Two lithium cells lie side by side on a satellite's circuit board, on a soft 2 mm pad, and a pair of these pieces must hold them down through launch. Taking x from the middle between the cells and heights from the board's face, the cells' axes are at x = ±9.6 and 10.7 high, their diameter varies from 18.1 to 18.4 mm, and the next board is 22 mm up. The board has 2.7 mm holes at x = ±22.5 on the piece's centre line; a heater foil on the cells begins 6 mm from that line on one side. Each piece takes about 20 N, the pad should stay squeezed under the thinnest cell, and four are needed a year.

The cells vary by 0.3 mm, so something must give, and the pad does. The clamp can then be a rigid bridge over both cells. I mill its profile from 6061 plate, lying on its side, and anodise it.

The two seats are 18.6 mm in diameter, which clears the fattest cell. Their crowns are 19.85 mm above the board, so an average cell of 18.25 mm squeezes the pad by 0.4 mm and the thinnest still by 0.25 mm.

Height is scarce. The roof over each cell is 1.45 mm thick, and the top at 21.3 mm leaves 0.7 mm under the next board. A web reaches down between the cells and stiffens the middle. The legs are 7.1 mm wide, with M2.5 threads 7.5 mm deep for screws from below, and over 2 mm of metal on each side. A width of 10 mm stays 1 mm clear of the heater.

The model, in build123d:

```python
"""Battery clamp. A bridge over both cells, lying on its side: y is the height above the board."""

from build123d import *

PITCH = {1.6: 0.35, 2: 0.4, 2.5: 0.45, 3: 0.5, 4: 0.7}
BATTERY_D = 18.25
BATTERY_X = 9.6
CUSHION = 2
CUSHION_SQUEEZE = 0.4
BATTERY_UP = CUSHION - CUSHION_SQUEEZE + BATTERY_D / 2
CLAMP_L = 52
CLAMP_W = 10
CLAMP_H = 21.3
CLAMP_SEAT = 18.6
CLAMP_SCREW = 22.5
CLAMP_THREAD = 7.5


def span(x0, x1, y0, y1, **how):
    """A rectangle between two x and two y, in the open sketch."""
    with Locations(((x0 + x1) / 2, (y0 + y1) / 2)):
        return Rectangle(abs(x1 - x0), abs(y1 - y0), **how)


inside, seat = BATTERY_X + CLAMP_SEAT / 2, BATTERY_UP + (BATTERY_D - CLAMP_SEAT) / 2
with BuildPart() as part:
    with BuildSketch() as plan:
        span(-CLAMP_L / 2, CLAMP_L / 2, 0, CLAMP_H)
        fillet(plan.vertices().group_by(Axis.Y)[-1], 3)
        span(-inside, inside, 0, seat, mode=Mode.SUBTRACT)
        span(-BATTERY_X, BATTERY_X, 0, seat + CLAMP_SEAT / 4, mode=Mode.SUBTRACT)
        with Locations((-BATTERY_X, seat), (BATTERY_X, seat)):
            Circle(CLAMP_SEAT / 2, mode=Mode.SUBTRACT)
    extrude(amount=CLAMP_W / 2, both=True)
    with Locations(Plane.XZ), Locations((-CLAMP_SCREW, 0), (CLAMP_SCREW, 0)):
        Hole(2.5 / 2, CLAMP_THREAD)  # M2.5
        Hole((2.5 - PITCH[2.5]) / 2, CLAMP_THREAD + 3 * PITCH[2.5])

result = part.part
```
